Rear housing for a robot's touch screen. Datum: the centre of the front face; depths run backward, and left and right are as seen from the front.
- It meets a bezel, 266 x 174 with 31 mm corners, at depth 7. The bezel's edges are crowned: top and bottom to radius 2000, the sides to radius 700. Screws at ±104, 60 up and down, enter bosses that end at depth 12.5.
- An arch behind limits it to depth 26, from 1 mm above centre downward.
- A steel neck, 60 x 4, enters with its underside 12 below centre. It bolts at ±31, 6 and 54 up, at depth 18.5, with M4.
- Harnesses with 13 x 8 mm plugs enter at ±44, beside the neck.
- A board has screws at ±50, 35 and 69 below centre, also at depth 18.5.
- A stop button (16.2 hole, 34 up) must sit at depth 78 to clear the arch, and a 16 mm push button at 60 right, 34 up, needs 33 mm behind its panel, short of the screen, whose back is at depth 7.3.
- A 36 mm loudspeaker sits at 54 left, 34 up.
- The stop is hit with 20 N or more.

I build it up in depth only where something needs it. A shallow dish follows the bezel's outline; a hump of 168 x 150 mm, down to depth 26, holds board, speaker and neck; and two pods carry the buttons. All of them taper backward, so a simple tool opens front to back. PC-ABS, with a 2.5 mm wall, stands being struck at the stop.

The stop's pod is 52 mm across at its root and passes over the arch, 7 mm clear of it. The smaller pod ends at depth 44, which gives the push button its length.

Inside, bosses 5 mm high bring board and neck to the same depth. The neck's four take M4 inserts, since plastic threads would wear when the head is serviced. The neck passes a slot of 61 x 4.6 mm, and the plugs pass two openings of 18 x 11. Five slots let the speaker out, over a round recess that frees its cone.

The model, in FreeCAD:

```python
"""Head back. The front face is z = 0 and z points forward, so depths are negative; x runs right and y up."""

import math
import FreeCAD as App
import Part
from FreeCAD import Vector

SIDES = (1, -1)
CLEAR = {3: 3.4, 4: 4.5, 5: 5.5, 6: 6.6, 8: 9}
THIN = 2.5  # shells of arch and head
THIN_ROOT = THIN / 2
UPRIGHT_L = 700
CROWN_X = 120  # centres of the two bends
CHANNEL_X = 205
CHANNEL_WEB = 5
BOW_T = 8
BOW_R = CHANNEL_X + CHANNEL_WEB + BOW_T / 2 - CROWN_X
HEAD_W, HEAD_H, HEAD_CORNER = 266, 174, 31
HEAD_RIM, HEAD_HUMP = 7, 26
HEAD_UP = 810
HUMP_W, HUMP_H, HUMP_UP = 168, 150, -10
HEAD_SCREWS = [(s * 104, y) for s in SIDES for y in (60, -60)]
STOP_AT, STOP_POD, STOP_DEPTH, STOP_HOLE = (0, 34), 52, 78, 16.2  # IEC 60947-5-1 panel hole; the mushroom stands proud of the crown
RELEASE_AT, RELEASE_POD, RELEASE_DEPTH, RELEASE_D = (60, 34), 32, 44, 16  # the wheel release is held down while the robot is pushed
SPEAKER_AT = (-54, 34)
SPEAKER_OPEN = 31.2
BRACKET_T = 4
BRACKET_W = 60
FORK_X = 31
BRACKET_Y = UPRIGHT_L + BOW_R + BOW_T / 2 - HEAD_UP
BRACKET_SCREWS = [(s * FORK_X, BRACKET_Y + y) for y in (18, 66) for s in SIDES]
HEAD_BOARD_Y = -52
HEAD_BOARD_SCREWS = [(s * 50, HEAD_BOARD_Y + k * 17) for s in SIDES for k in SIDES]
HEAD_BOSS = 5
HARNESS_HOLE_X, HARNESS_HOLE = BRACKET_W / 2 + 14, (18, 11, 3)  # from the crown into the head; the neck plugs pass


def plan(half, nose, corner, z=0, inset=0, bow=1400, flank=1200):
    """A rounded outline at height z with crowned ends (radius bow) and sides (radius flank)."""
    side = Vector(half - flank, 0, 0)

    def quarter(end, way):
        hub = Vector(0, end - way * bow, 0)
        gap, a, b = (side - hub).Length, bow - corner, flank - corner
        along, u = (a * a - b * b + gap * gap) / (2 * gap), (side - hub).normalize()
        centre = hub + u * along + Vector(u.y, -u.x, 0) * (way * math.sqrt(a * a - along * along))
        rays = (centre - hub).normalize(), (centre - side).normalize()
        middle = (rays[0] + rays[1]).normalize()
        return [Vector(0, end - way * inset, 0)] + [centre + ray * (corner - inset) for ray in (rays[0], middle, rays[1])]

    right = [*quarter(-nose, -1), Vector(half - inset, 0, 0), *quarter(nose, 1)[::-1]]
    ring = [Vector(p.x, p.y, z) for p in right[1:]] + [Vector(-p.x, p.y, z) for p in right[-2::-1]]
    return Part.Wire([Part.Arc(ring[k], ring[k + 1], ring[(k + 2) % 16]).toShape() for k in range(0, 16, 2)])


def panel(length, width, radius, x, y, z):
    """A rounded rectangle centred on x, y at height z."""
    arcs = []
    for k, (sx, sy) in enumerate(((1, 1), (-1, 1), (-1, -1), (1, -1))):
        cx, cy = x + sx * (length / 2 - radius), y + sy * (width / 2 - radius)
        angles = [math.radians(90 * k + turn) for turn in (0, 45, 90)]
        arcs.append([Vector(cx + radius * math.cos(t), cy + radius * math.sin(t), z) for t in angles])
    edges = []
    for k in range(4):
        edges.append(Part.Arc(*arcs[k]).toShape())
        edges.append(Part.makeLine(arcs[k][2], arcs[(k + 1) % 4][0]))
    return Part.Wire(edges)


def slot(length, width, x, y, z):
    """A slot along x with round ends, length overall."""
    r, h = width / 2, (length - width) / 2
    return Part.Wire([
        Part.makeLine(Vector(x - h, y - r, z), Vector(x + h, y - r, z)),
        Part.Arc(Vector(x + h, y - r, z), Vector(x + h + r, y, z), Vector(x + h, y + r, z)).toShape(),
        Part.makeLine(Vector(x + h, y + r, z), Vector(x - h, y + r, z)),
        Part.Arc(Vector(x - h, y + r, z), Vector(x - h - r, y, z), Vector(x - h, y - r, z)).toShape(),
    ])


def edges_at(shape, z):
    return [e for e in shape.Edges if abs(e.CenterOfMass.z - z) < 0.01]


def head_outline(z, inset=0):
    return plan(HEAD_W / 2, HEAD_H / 2, HEAD_CORNER, z, inset, bow=2000, flank=700)


BEZEL_BOSS = 12.5


def head_hump(wall):
    top, bottom = -HEAD_RIM - 3, -HEAD_HUMP + wall
    draft = (top - bottom) * math.tan(math.radians(4))
    sections = [
        panel(HUMP_W - 2 * inset, HUMP_H - 2 * inset, 20 - inset, 0, HUMP_UP, z)
        for z, inset in ((top, wall), (bottom, wall + draft))
    ]
    hump = Part.makeLoft(sections, True, True)
    return hump.makeFillet(4 - wall, edges_at(hump, bottom))


def hump_foot(rim, floor):
    """The dish's bevel with the blend round the hump, which runs out on it; rim and floor are that bevel's heights and insets."""
    slab = Part.makeBox(HEAD_W, HEAD_W, rim[0] - floor[0] + 1, Vector(-HEAD_W / 2, -HEAD_W / 2, floor[0]))
    foot = slab.fuse(head_hump(0)).removeSplitter()
    root = [e for e in edges_at(foot, floor[0]) if abs(e.CenterOfMass.x) < 100 and abs(e.CenterOfMass.y) < 100]
    foot = foot.makeFillet(THIN_ROOT, root)
    below = [2 * low - high for low, high in zip(floor, rim)]
    return foot.common(Part.makeLoft([head_outline(*rim), head_outline(*below)], True, True))


def head_back_body(wall):
    """A shallow dish with a hump for the board and a pod for each button; with wall, the room in it."""
    rows = [(-HEAD_RIM + wall, 0), (-HEAD_RIM - 5 + wall / 2, 0.4), (-HEAD_RIM - 9 + wall, 7 - wall * 0.7)]
    outlines = [head_outline(z, inset + wall) for z, inset in rows]
    if wall:
        body = Part.makeLoft(outlines, True, True)
        body = body.makeFillet(THIN_ROOT, edges_at(body, rows[1][0]))
    else:
        body = Part.makeLoft(outlines[:2], True, True).fuse(hump_foot(*rows[1:])).removeSplitter()
    body = body.fuse(head_hump(wall)).removeSplitter()
    for place, d, depth in ((STOP_AT, STOP_POD, STOP_DEPTH), (RELEASE_AT, RELEASE_POD, RELEASE_DEPTH)):
        pod = Part.makeCone(d / 2 - wall - 2, d / 2 - wall, depth - HEAD_HUMP + 6, Vector(*place, -depth + wall))
        pod = pod.makeFillet(4 - wall, edges_at(pod, -depth + wall))
        body = body.fuse(pod).removeSplitter()
    if not wall:
        # the full circles where the pods stand on the hump
        roots = [e for e in edges_at(body, -HEAD_HUMP) if len(e.Vertexes) == 1]
        body = body.makeFillet(THIN_ROOT, roots)
    return body


def head_back_room():
    floor = -HEAD_HUMP + THIN
    bosses, holes = [], []
    for x, y in HEAD_BOARD_SCREWS:
        bosses.append(Part.makeCone(2.7, 2.5, HEAD_BOSS + 1, Vector(x, y, floor - 1)))
        holes.append(Part.makeCylinder(0.9, HEAD_BOSS + 0.8, Vector(x, y, floor - 0.8)))
    for x, y in BRACKET_SCREWS:
        bosses.append(Part.makeCone(4.7, 4.5, HEAD_BOSS + 1, Vector(x, y, floor - 1)))
        holes.append(Part.makeCylinder(2.5, HEAD_BOSS + 0.5, Vector(x, y, floor - 0.5)))  # seat of an M4 insert
    for x, y in HEAD_SCREWS:
        bosses.append(Part.makeCone(4.2, 4, 2, Vector(x, y, -BEZEL_BOSS - 2)))
        holes.append(Part.makeCylinder(CLEAR[3] / 2 - 0.1, 5, Vector(x, y, -BEZEL_BOSS - 5)))

    openings = [panel(BRACKET_W + 1, BRACKET_T + 0.6, 1, 0, BRACKET_Y + BRACKET_T / 2, floor + 1)]
    for s in SIDES:
        openings.append(panel(*HARNESS_HOLE, s * HARNESS_HOLE_X, BRACKET_Y + 2.5, floor + 1))
    for k, length in enumerate((14, 24, 27, 24, 14)):
        openings.append(slot(length, 2.5, SPEAKER_AT[0], SPEAKER_AT[1] + (k - 2) * 5.5, floor + 1))
    holes += [Part.Face(wire).extrude(Vector(0, 0, -THIN - 2)) for wire in openings]

    holes.append(Part.makeCylinder(SPEAKER_OPEN / 2, 1, Vector(*SPEAKER_AT, floor - 1)))  # room for the cone
    holes.append(Part.makeCylinder(STOP_HOLE / 2, 4 * THIN, Vector(*STOP_AT, -STOP_DEPTH - 2 * THIN)))
    holes.append(Part.makeCylinder(RELEASE_D / 2 + 0.1, 4 * THIN, Vector(*RELEASE_AT, -RELEASE_DEPTH - 2 * THIN)))  # 16 mm push button
    return head_back_body(THIN).cut(bosses).multiFuse(holes).removeSplitter()


skin = head_back_body(0)
room = head_back_room()

result = skin.cut(room).removeSplitter()
Part.show(result)
```
